A servo motor turns a robot's waist through one pair of spur gears and, behind them, a reducer of 35.4 to 1. Design the small gear, which sits on the motor's shaft. Distances run down the shaft from the motor's mounting face.

- Shaft: 35 mm diameter, with its shoulder at 10 mm and its end at 79 mm. The key is 10 mm wide, stands 3.2 mm proud and lies from 20 to 70 mm.
- An M12 screw in the shaft's end, with a washer 48 mm across, holds the gear.
- Mating gear: 110 teeth, module 3, 20 degrees, 30 mm wide, from 50 to 80 mm. Centre distance 207 mm.
- Torque up to 100 N m in both directions, at up to 3,000 rpm, in grease.
- The motor is lowered in with the gear on it, through a 108 mm bore.
- 200 a year.

The centre distance fixes the tooth count: 2 x 207 / 3 - 110 = 28. That gives a tip diameter of 90 mm, which passes the 108 mm bore.

The teeth are 34 mm wide, 2 mm more than the mating gear at each side, so a small error in height costs no contact. At 100 N m the tooth force is 100 / 0.042 = 2.4 kN, and the root sees about 75 MPa. Bending is mild; wear over years of reversing decides the material. So it is 42CrMo4, hobbed, induction-hardened and ground, with each tooth 0.1 mm thin for backlash.

A 58 mm hub runs up to the shaft's shoulder and leaves 8 mm of steel over the keyway. The lower end lies at 82 mm, 3 mm past the shaft, so the washer clamps the gear and not the shaft. The keyway runs right through, because it is broached.

The part in CadQuery (millimetres):

```python
"""Pinion."""

import math
import cadquery as cq


def polar(r, angle, centre=(0, 0)):
    return centre[0] + r * math.cos(math.radians(angle)), centre[1] + r * math.sin(math.radians(angle))


MAIN_MOTOR_SHAFT, MAIN_MOTOR_KEY = 35, (10, 8)  # 180 mm servo face, 5.5 kW; key's width, height
SHOULDER_STEP = 10  # from a motor's face to its shaft's shoulder
KEY_ROOM = 0.41  # a hub's keyway, as a share of the key's height
MODULE = 3
PINION_TEETH = 28
BACKLASH = 0.1
PINION_HUB = 58
PINION_END = -82
PINION_W = 34


def teeth(plane, count):
    """A spur gear's outline, with a tooth on +x."""
    pitch_r = MODULE * count / 2
    base_r, root_r, tip_r = pitch_r * math.cos(math.radians(20)), pitch_r - 1.25 * MODULE, pitch_r + MODULE

    def half(r):
        lean = math.acos(min(base_r / r, 1))
        return math.degrees((math.pi * MODULE / 2 - BACKLASH) / (2 * pitch_r) + math.tan(math.radians(20)) - math.radians(20) - math.tan(lean) + lean)

    radii = [root_r + (tip_r - root_r) * k / 5 for k in range(6)]
    outline = plane.moveTo(*polar(root_r, -half(root_r)))
    for k in range(count):
        at = 360 * k / count
        outline = (
            outline
            .spline([polar(r, at - half(r)) for r in radii[1:]], includeCurrent=True)
            .threePointArc(polar(tip_r, at), polar(tip_r, at + half(tip_r)))
            .spline([polar(r, at + half(r)) for r in radii[-2::-1]], includeCurrent=True)
            .threePointArc(polar(root_r, at + 180 / count), polar(root_r, at + 360 / count - half(root_r)))
        )
    return outline.close()


hub = (
    cq.Workplane("XY", origin=(0, 0, PINION_END))
    .circle(PINION_HUB / 2)
    .extrude(-SHOULDER_STEP - PINION_END)
)

keyway = (
    cq.Workplane("XY", origin=(0, 0, PINION_END - 1))
    .box(MAIN_MOTOR_SHAFT / 2 + KEY_ROOM * MAIN_MOTOR_KEY[1], MAIN_MOTOR_KEY[0], 1 - PINION_END, centered=(False, True, False))
)

pinion = (
    teeth(cq.Workplane("XY", origin=(0, 0, PINION_END)), PINION_TEETH)
    .extrude(PINION_W)
    .union(hub)
    .faces(">Z").workplane(origin=(0, 0, 0))
    .hole(MAIN_MOTOR_SHAFT)
    .faces(">Z").edges().chamfer(1)
    .cut(keyway)
)

result = pinion
```
